- Datum, mm: x from the machine's middle, y from its rear wall, z from the bench.
- Carries a milling head across, above the table. Head up to 10 kg, tool at y 261, tool force 10 N.
- Stands on the bed at z 86, x ±145, y 48–136: M8 at x ±110, y 59/122; 8 mm dowels at x ±70, y 122.
- Two rails, 310 × 15: middle x 0, z 435/525, seats y 146.
- Ball screw brackets on y 116: M4 at x 90/116, z 480 ±24.5; x −162, z 480 ±23. Thrust 500 N, peak 1,100 N.
- Limit switches on y 116: M3 at z 494, x 43/55 and −149/−137.
- Drag chain on z 508, y 70–103.
- Chamber wall: y 132, M4 at x ±125, z 322/366.
- In front of the bridge's wall: drip tray from y 106.5, z 279–289; table cover comes back to y 108, z 296–298.
- Air manifold: y 108, M4 at x ±35, z 170.
- Way roof: z 545, M3 at y 109.5, x ±50/±150.
- Cables cross it and rise behind it.
- Passes a deck opening at z 300: x ±197.5, y above 68.
- Yearly need: 30.

Strength is not the problem. Even with the whole head's weight taken at the tool, 98 N × 0.125 m = 12 N m tips the foot, or about 160 N on the two rear screws 77 mm behind its front edge. Any bending shows at the tool, though, so I use grey iron. It is full-mould cast, which needs no lasting pattern for 30 a year.

A 290 mm wide wall rises from the foot, with four upright 9 mm ribs behind it. Four gussets in front tie it to the foot up to z 265. At the top it widens to a 344 mm beam, long enough for the 310 mm rails. A ledge behind it, at z 508, is the drag chain's bed.

A 3 mm shoulder under the lower rail sets that rail straight. Three 40 mm holes let cables through the wall, and a gap in the level ribs and the ledge lets them rise to the chain.

The casting is relieved, then sole and rail seats are milled in one set-up, so that they stay square to each other. The wall's front needs a cut too: left as cast it can stand 1 mm proud, and the drip tray lies only 0.5 mm in front of it. So the strip from z 270 to 305 is milled to y 105 in the same set-up, which leaves the tray 1.5 mm. A face cast 1 mm too low lies at y 105 already, so the foam needs nothing extra there. The wall keeps 8 of its 9 mm in that strip.

CAD program (CadQuery, mm):

```python
"""Bridge."""

import cadquery as cq

UP = (0, 0, 1)
DOWN = (0, 0, -1)
FRONT = (0, 1, 0)
BACK = (0, -1, 0)
RIGHT = (1, 0, 0)
BOTH = (-1, 1)
PITCH = {3: 0.5, 4: 0.7}
CLEAR = {6: 6.6, 8: 9}
BULKHEAD_Y = 132
BED_Y0 = 48
PAD_Z = 86
CAST_WALL = 9
BRIDGE_Y0, NECK_Y1, NECK_W, BRIDGE_FOOT_Y1, BRIDGE_FOOT_T = 70, 106, 290, 136, 18
BEAM_W, BEAM_Z0, BEAM_Z1, BEAM_PAD_Y = 344, 420, 545, 116
RIB_X, RIB_Z, CABLE_WAY_X, CABLE_WAY_Z, CABLE_WAY_D, PAD_H, CAST_R, ROOM_R = 50, 256, 95, 215, 40, 2, 3, 6
AXIS_H = 22
NUT_H = 24
NUT_HOME = 20
THREAD_EXTRA = 44
RAIL_W = 15
RAIL_PITCH = 40
GUIDE_H = 16
RIB_H = AXIS_H + NUT_H - GUIDE_H
XY_TRAVEL = 170
XY_RAIL = 310
X_GAUGE = 45
PLATE_T = 12
HEAD_X = 85
X_SCREW_Z = 480
X_NUT_OFFSET = -47
X_LINK = (33, 19, 48)  # drag chain: width, height and bend radius
CHAIN_BED_Z = 508
DOWEL_SLIP = 8.02
SHOULDER_H = 3
TRAY_STRIP_Y, TRAY_STRIP_Z = 105, (270, 305)  # milled across the wall's front, to clear the drip tray

# The holes that take the X axis's rails, screw supports and limit switches
X_DRIVE = HEAD_X + X_NUT_OFFSET + NUT_HOME
BRACKET_HOLES = [(X_DRIVE + x, BEAM_PAD_Y, X_SCREW_Z + s * 24.5) for s in BOTH for x in (32, 58)]
END_HOLES = [(X_DRIVE - XY_TRAVEL - THREAD_EXTRA - 6, BEAM_PAD_Y, X_SCREW_Z + s * 23) for s in BOTH]
SWITCH_HOLES = [(X_DRIVE - x + s * 6, BEAM_PAD_Y, X_SCREW_Z + 14)
                for x in (NUT_HOME - 11, NUT_HOME + XY_TRAVEL + 11) for s in BOTH]
X_RAILS = [X_SCREW_Z + s * X_GAUGE for s in BOTH]
RAIL_COUNT = (XY_RAIL - 12) // RAIL_PITCH + 1
RAIL_HOLES = [((k - (RAIL_COUNT - 1) / 2) * RAIL_PITCH, BEAM_PAD_Y + RIB_H, z)
              for z in X_RAILS for k in range(RAIL_COUNT)]

BRIDGE_BOLTS = [(x, y, PAD_Z) for x in (-110, 110) for y in (59, 122)]
BRIDGE_DOWELS = [(s * 70, 122, PAD_Z) for s in BOTH]
BULKHEAD_HOLES = [(s * 125, BULKHEAD_Y, z) for s in BOTH for z in (322, 366)]
X_CHAIN_END = 10  # from the middle of the saddle
CHAIN_HOLES = [(HEAD_X + X_CHAIN_END - XY_TRAVEL / 2 - x, BRIDGE_Y0 + X_LINK[0] / 2, CHAIN_BED_Z) for x in (10, 20)]
WAY_HOOD_HOLES = [(x, BEAM_PAD_Y - PAD_H - CAST_WALL / 2, BEAM_Z1) for x in (-150, -50, 50, 150)]
MANIFOLD_Z = 170
MANIFOLD_BOLTS = [(s * 35, NECK_Y1 + PAD_H, MANIFOLD_Z) for s in BOTH]
RIB_BACK_X, SIGNAL_LANE, SPINDLE_LANE = (-NECK_W / 2 + 4.5, -RIB_X - 4.5, RIB_X + 4.5, NECK_W / 2 - 4.5), (-113, 80.5), (-96, 92.5)  # a lane's x up the bridge, and y in the chain
RISER_Y = NECK_Y1 - CAST_WALL - 4.5  # the floor of the gap by which the head's lines rise through the ribs
LEAD_WAYS, LEAD_WAY_D = [(x, BEAM_PAD_Y, X_SCREW_Z - 6) for x in (39, -133)], 18  # for the X limit switches
MOUNTS = {
    BACK: [
        *[(x, BRIDGE_Y0, z) for x in RIB_BACK_X for z in (180, 240)],  # crossings
        *[(x, y, z) for x in (SIGNAL_LANE[0], SPINDLE_LANE[0])
          for y, z in ((NECK_Y1 - CAST_WALL, 330), (RISER_Y, BEAM_Z0 + CAST_WALL / 2))],  # risers
        (SPINDLE_LANE[0], RISER_Y, RIB_Z + CAST_WALL / 2),  # air riser
        (-15, BEAM_PAD_Y - PAD_H - CAST_WALL, 455),  # beam
        (RIB_BACK_X[-1], BRIDGE_Y0, 145),  # mains rear
    ],
    UP: [(-50, SIGNAL_LANE[1], CHAIN_BED_Z), (-39, SPINDLE_LANE[1], CHAIN_BED_Z)],  # chain feet
    RIGHT: [(NECK_W / 2, 112, 145), (NECK_W / 2, 88, 280), (NECK_W / 2, 88, 360)],  # mains side, neck
}
CLAMPING_HOLES = [(s * 36, NECK_Y1, z) for s in BOTH for z in (122, 385)]  # they hold the bridge on the mill's table
BRIDGE_THREADS = [
    (RAIL_HOLES, FRONT, 3, 8),
    (BRACKET_HOLES + END_HOLES, FRONT, 4, PLATE_T + 2),
    (SWITCH_HOLES, FRONT, 3, 7),
    (BULKHEAD_HOLES, FRONT, 4, 10),
    (MANIFOLD_BOLTS, FRONT, 4, 13),
    (CHAIN_HOLES + WAY_HOOD_HOLES + MOUNTS[UP], UP, 3, 7),
    (MOUNTS[BACK], BACK, 3, 7),
    (MOUNTS[RIGHT], RIGHT, 3, 7),
]


def block(x0, x1, y0, y1, z0, z1):
    return cq.Workplane().box(x1 - x0, y1 - y0, z1 - z0, centered=False).translate((x0, y0, z0))


def rods(points, way, d, length):
    """Cylinders that run from the points along way."""
    return cq.Compound.makeCompound(
        [cq.Solid.makeCylinder(d / 2, length, cq.Vector(*point), cq.Vector(*way)) for point in points]
    )


def drill(body, points, way, d, depth):
    """Drills from points on a face that looks along way."""
    return body.cut(rods(points, [-c for c in way], d, depth))


def tap(body, points, way, d, depth):
    """A blind thread, its core hole two pitches deeper."""
    body = drill(body, points, way, d, depth)
    return drill(body, points, way, d - PITCH[d], depth + 2 * PITCH[d])


def blend(body, y):
    """Fillets the roots of all that stands on the flat face at y."""
    faces = body.faces("|Y").filter(lambda f: abs(f.Center().y - y) < 0.01).vals()
    face = max(faces, key=lambda f: f.Area())
    edges = [edge for wire in face.innerWires() for edge in wire.Edges()]
    return body.newObject(edges).fillet(CAST_R)


def bridge_casting():
    """A wall on a foot, ribbed behind, which widens into the beam for the X rails; the drag chain lies on a ledge behind the beam."""
    half, foot, face = NECK_W / 2, PAD_Z + BRIDGE_FOOT_T - PAD_H, BEAM_PAD_Y - PAD_H
    bays = [
        (foot + 8, RIB_Z, NECK_Y1, half),
        (RIB_Z + CAST_WALL, BEAM_Z0, NECK_Y1, half),
        (BEAM_Z0 + CAST_WALL, CHAIN_BED_Z - 11, face, BEAM_W / 2),
    ]

    # Foot and neck
    body = (
        cq.Workplane("YZ")
        .polyline([
            (BED_Y0 + 3, PAD_Z), (BED_Y0, PAD_Z + 3), (BED_Y0, foot), (BRIDGE_Y0, foot), (BRIDGE_Y0, BEAM_Z0),
            (face, BEAM_Z0), (NECK_Y1, BEAM_Z0 - 16), (NECK_Y1, foot), (BRIDGE_FOOT_Y1, foot), (BRIDGE_FOOT_Y1, PAD_Z),
        ])
        .close()
        .extrude(half, both=True)
    )
    for y, z, radius in ((BED_Y0, foot, 2), (BRIDGE_Y0, foot, CAST_R), (NECK_Y1, BEAM_Z0 - 16, 10), (NECK_Y1, foot, 5)):
        body = body.edges(cq.selectors.NearestToPointSelector((0, y, z))).fillet(radius)

    # Beam and ledge
    body = body.union(block(-BEAM_W / 2, BEAM_W / 2, BRIDGE_Y0, face, BEAM_Z0, CHAIN_BED_Z).edges("|Y").fillet(8))
    body = body.union(block(-BEAM_W / 2, BEAM_W / 2, face - CAST_WALL, face, BEAM_Z0, BEAM_Z1).edges("|Y").fillet(8))

    # Rail ribs
    rail_y = BEAM_PAD_Y + RIB_H
    for z in X_RAILS:
        body = body.union(
            block(-XY_RAIL / 2 - 2, XY_RAIL / 2 + 2, face, rail_y, z - 11, z + 11).edges("|Y").fillet(4)
        )
    # The datum edge against which the first rail of a pair is set
    body = body.union(
        block(4 - XY_RAIL / 2, XY_RAIL / 2 - 4, rail_y, rail_y + SHOULDER_H, X_RAILS[0] - 11, X_RAILS[0] - RAIL_W / 2)
    )
    body = blend(body, face)

    # Bulkhead posts
    body = body.union(cq.Workplane(obj=rods(BULKHEAD_HOLES, BACK, 16, BULKHEAD_Y - NECK_Y1)))
    body = blend(body, NECK_Y1)

    # Pockets between the ribs
    for z0, z1, front, edge in bays:
        for x0, x1 in ((CAST_WALL - edge, -RIB_X - CAST_WALL), (-RIB_X, RIB_X), (RIB_X + CAST_WALL, edge - CAST_WALL)):
            body = body.cut(
                block(x0, x1, BRIDGE_Y0, front - CAST_WALL, z0, z1).edges("|Y or >Y").fillet(ROOM_R)
            )

    # Gussets on the foot
    for x in (-half, -RIB_X - CAST_WALL, RIB_X, half - CAST_WALL):
        body = body.union(
            cq.Workplane("YZ", origin=(x, 0, 0))
            .polyline([(NECK_Y1, foot), (NECK_Y1, RIB_Z + CAST_WALL), (BRIDGE_FOOT_Y1, foot)])
            .close()
            .extrude(CAST_WALL)
        )

    # Pads for the X drive, the manifold and the bolts
    body = body.union(
        block(2 - BEAM_W / 2, half, face, BEAM_PAD_Y, X_SCREW_Z - 30, X_SCREW_Z + 30).edges("|Y").fillet(4)
    )
    body = body.union(
        block(-41, 41, NECK_Y1, NECK_Y1 + PAD_H, MANIFOLD_Z - 21, MANIFOLD_Z + 21).edges("|Y").fillet(4)
    )
    body = body.union(cq.Workplane(obj=rods(BRIDGE_BOLTS, UP, 15, BRIDGE_FOOT_T)))

    # cable ways, which also take the sling
    body = drill(body, [(s * CABLE_WAY_X, NECK_Y1, CABLE_WAY_Z) for s in (-1, 0, 1)], FRONT, CABLE_WAY_D, CAST_WALL)
    return body.cut(
        block(-CABLE_WAY_X - 31, 25 - CABLE_WAY_X, BED_Y0, RISER_Y, RIB_Z - 5, CHAIN_BED_Z).edges("|Z").fillet(5)
    )


bridge = bridge_casting()
bridge = bridge.cut(block(-BEAM_W / 2, BEAM_W / 2, TRAY_STRIP_Y, BULKHEAD_Y, *TRAY_STRIP_Z))
for thread in BRIDGE_THREADS:
    bridge = tap(bridge, *thread)
bridge = drill(bridge, BRIDGE_BOLTS, DOWN, CLEAR[8], BRIDGE_FOOT_T)
bridge = drill(bridge, CLAMPING_HOLES, FRONT, CLEAR[6], CAST_WALL)
bridge = drill(bridge, LEAD_WAYS, FRONT, LEAD_WAY_D, CAST_WALL + PAD_H + 4)
bridge = drill(bridge, BRIDGE_DOWELS, DOWN, DOWEL_SLIP, BRIDGE_FOOT_T)

result = bridge
```
